Front half of the case for a hand-held 480 V tester; nearly everything hangs on it. Datum in mm: y up the centreline, z=0 on the lower panel's face. The rear half joins at z=−30.5, on an outline from y=2.5 to 201.5, 77 wide at the waist and 105 above y=124; 2.9 tapping screws at (±30,13) and (±42.5,193) pull it on. A rubber boot, 2.5 thick, is stretched over both halves. The board rests at z=−13, screwed at (±24,50) and (±35,159.5). M12 sockets with flats 11 apart seat at z=5 on (0,172), (±25,172) and (±25,147), and on the top end at x=10.5 and 28, z=−22, beside an M16 gland at x=−16.5, z=−18. The lower panel takes 10.5 square keys at (0,33.5) and (±20,33.5), 9 bushes at (±16.5,82), 4 lamps at (0,61), (0,107) and (±20.5,107), and a 3.3 knurled stud at (0,50). Labels: 61×99×0.65 at y=65; 84×62×0.5 at y=164. 3,000 a year.

One piece has to locate some twenty parts and insulate them at 480 V, so I mould it in PC-ABS V0; 3,000 a year carries the tool. Walls are 2.5 mm with 1° of draft on the sides.

The upper panel steps up 5.5 mm to bring the sockets to their height. Both labels lie in recesses, which leave 1.85 mm of wall under the lower one and 1.5 mm under the upper.

Bosses, 6 mm across at the tip, all end at z = −13. There they carry the board and meet the rear half's screw seats. Their 2.3 mm holes suit the 2.9 mm screws. A ninth boss backs the stud, whose 3.3 mm knurl presses into a 3.2 mm hole.

Socket holes are 12.2 mm with flats 11.2 apart, so tightening a nut can't turn a socket. The three holes in the top end lie across the mould's pull and need a slide. Along the joint, the inner half of the wall is cut back 1.4 mm for the rear half's lip.

The model, in build123d:

```python
"""Front shell."""

from functools import cache
from math import radians, tan
from build123d import *

LENGTH = 204
BOOT_PLAN = [(49, 0, 16), (41, 50, 250), (41, 121, 3), (55, 124, 10), (54, LENGTH, 10)]
BOOT_WALL, WALL, EDGE_R, DRAFT = 2.5, 2.5, 6, 1
INSIDE = BOOT_WALL + WALL
TOP_Y = LENGTH - BOOT_WALL
HEAD_Z, RAMP_Y = 5.5, (117, 129)
REAR_Z, SPLIT_Z, LAP = -37, -30.5, 1.2
FOIL_T = 0.5
MEMBRANE_T = 0.15
KEY_FOIL, KEY_FOIL_Y = (61, 99), 65
SOCKET_FOIL, SOCKET_FOIL_Y, PANEL_Z = (84, 62), 164, 5
SOCKET_PITCH, PHASE_Y = 25, 172
SOCKETS = {"L1": (-SOCKET_PITCH, PHASE_Y), "L2": (0, PHASE_Y), "L3": (SOCKET_PITCH, PHASE_Y),
           "PE": (-SOCKET_PITCH, PHASE_Y - SOCKET_PITCH), "N": (SOCKET_PITCH, PHASE_Y - SOCKET_PITCH)}
END_Z, GLAND_X, PILOT_SOCKET_Z, PILOT_SOCKET_X = -18, -16.5, -22, (10.5, 28)
LAMP_D, LAMPS = 4, [*((x, 107) for x in (-20.5, 0, 20.5)), (0, 61)]
KNOBS = [(x, 82) for x in (-16.5, 16.5)]
PLAY = 0.2
KEY_W, KEYS = 10.5, [(x, 33.5) for x in (-20, 0, 20)]
ELECTRODE = (0, 50)
BOARD_Z = -13
BOARD_SCREWS = [(s * x, y) for x, y in ((24, 50), (35, 159.5)) for s in (-1, 1)]
CASE_SCREWS = [(s * x, y) for x, y in ((30, 13), (42.5, 193)) for s in (-1, 1)]
PILOT_D = 2.3
CLEAR_D = 3.2
BOSS_D = 6
KEY_HOLE, KNOB_HOLES, LAMP_HOLES = (KEY_W + 0.5, KEY_W + 0.5, 1.5), (KNOBS, 9.5), (LAMPS, LAMP_D + 0.6)
SOCKET_D = 12
SOCKET_FLATS = 11
GLAND_D = 16


def on_end(x, z=END_Z):
    """A place on the case's drafted top end, z outward."""
    return Pos(x, TOP_Y, SPLIT_Z) * Rot(DRAFT - 90, 0, 0) * Pos(0, SPLIT_Z - z)


def across(point):
    """A place whose z runs along y."""
    return Pos(point) * Rot(-90, 0, 0)


def turned(*corners):
    """A solid about Z through corners (diameter, z)."""
    with BuildPart() as solid:
        with BuildSketch(Plane.XZ):
            Polygon(*[(d / 2, z) for d, z in corners], align=None)
        revolve(axis=Axis.Z)
    return solid.part


def post(d, tip, root, draft=0.6):
    """A boss or core pin, d across at z = tip and wider toward z = root."""
    return turned((0, tip), (d, tip), (d + 2 * abs(root - tip) * tan(radians(draft)), root), (0, root))


def pilot_hole(mouth, floor):
    """For a tapping screw: on size at its mouth, and drafted toward its floor."""
    return post(PILOT_D, mouth, floor, -0.5)


def keyed_hole():
    """The cut-out for a socket, whose two flats keep it from turning."""
    with BuildSketch() as hole:
        Circle((SOCKET_D + PLAY) / 2)
        Rectangle(SOCKET_FLATS + PLAY, 2 * SOCKET_D, mode=Mode.INTERSECT)
    return hole.sketch


def plan(corners, inset=0):
    """A symmetric outline with rounded corners."""
    corners = corners + [(-x, y, r) for x, y, r in reversed(corners)]
    with BuildSketch() as outline:
        Polygon(*[(x, y) for x, y, _ in corners], align=None)
        for x, y, r in corners:
            fillet(outline.vertices().sort_by_distance((x, y, 0))[0], r)
        if inset:
            offset(amount=-inset)
    return outline.sketch


@cache
def hull(inset):
    """The instrument's body, so far inside the boot's skin."""
    rear, front = REAR_Z + inset, BOOT_WALL - inset
    with BuildPart() as body:
        with BuildSketch(Plane.XY.offset(rear)):
            add(plan(BOOT_PLAN, inset - (SPLIT_Z - rear) * tan(radians(DRAFT))))
        extrude(amount=50, taper=DRAFT)
        with BuildSketch(Plane.YZ) as above:
            foot, crest = (y + inset / 5 for y in RAMP_Y)
            Polygon((-5, front), (foot, front), (crest, front + HEAD_Z), (210, front + HEAD_Z), (210, 30), (-5, 30), align=None)
            fillet(above.vertices().filter_by_position(Axis.X, 100, 150), 8)
        extrude(amount=60, both=True, mode=Mode.SUBTRACT)
        faces = body.faces()
        top = Shell([f for f in faces if f.normal_at().Z > 0.5])
        rim = [e for e in top.edges() if abs(e.center().X) > 1 or not 10 < e.center().Y < 190]
        fillet(rim + faces.sort_by(Axis.Z)[0].edges(), EDGE_R - inset)
    return body.part


def panel_holes(rounds):
    with BuildSketch() as holes:
        with Locations(*KEYS):
            RectangleRounded(*KEY_HOLE)
        for spots, d in rounds:
            with Locations(*spots):
                Circle(d / 2)
    return holes.sketch


def end_holes():
    with BuildPart() as holes:
        with BuildSketch(Plane(across(on_end(GLAND_X).position)).offset(-WALL - 0.5)):
            Circle(GLAND_D / 2 + 0.15)  # gland hole M16
        with BuildSketch(*(Plane(across(on_end(x, PILOT_SOCKET_Z).position)).offset(-WALL - 0.5) for x in PILOT_SOCKET_X)):
            add(keyed_hole())
        extrude(amount=40)
    return holes.part


with BuildPart() as shell:
    add(hull(BOOT_WALL))
    add(hull(INSIDE), mode=Mode.SUBTRACT)
    split(bisect_by=Plane.XY.offset(SPLIT_Z))
    with BuildSketch(Plane.XY.offset(SPLIT_Z)):
        add(plan(BOOT_PLAN, INSIDE - WALL / 2))
    extrude(amount=LAP + 0.2, mode=Mode.SUBTRACT)
    for x, y in [*BOARD_SCREWS, *CASE_SCREWS, ELECTRODE]:
        under = (HEAD_Z if y > RAMP_Y[1] else 0) - WALL
        with Locations((x, y)):
            add(post(BOSS_D, BOARD_Z, under + 0.5))
            add(pilot_hole(BOARD_Z, under), mode=Mode.SUBTRACT)
    for (w, h), y, z in ((KEY_FOIL, KEY_FOIL_Y, -MEMBRANE_T), (SOCKET_FOIL, SOCKET_FOIL_Y, PANEL_Z)):
        with BuildSketch(Plane((0, y, z - FOIL_T))):
            RectangleRounded(w + 0.5, h + 0.5, 1)
        extrude(amount=2, mode=Mode.SUBTRACT)
    with BuildSketch(Plane.XY.offset(BOARD_Z)):
        add(panel_holes([KNOB_HOLES, LAMP_HOLES, ([ELECTRODE], CLEAR_D)]))
        with Locations(*SOCKETS.values()):
            add(keyed_hole())
    extrude(amount=HEAD_Z - BOARD_Z, mode=Mode.SUBTRACT)
    add(end_holes(), mode=Mode.SUBTRACT)

result = shell.part
```
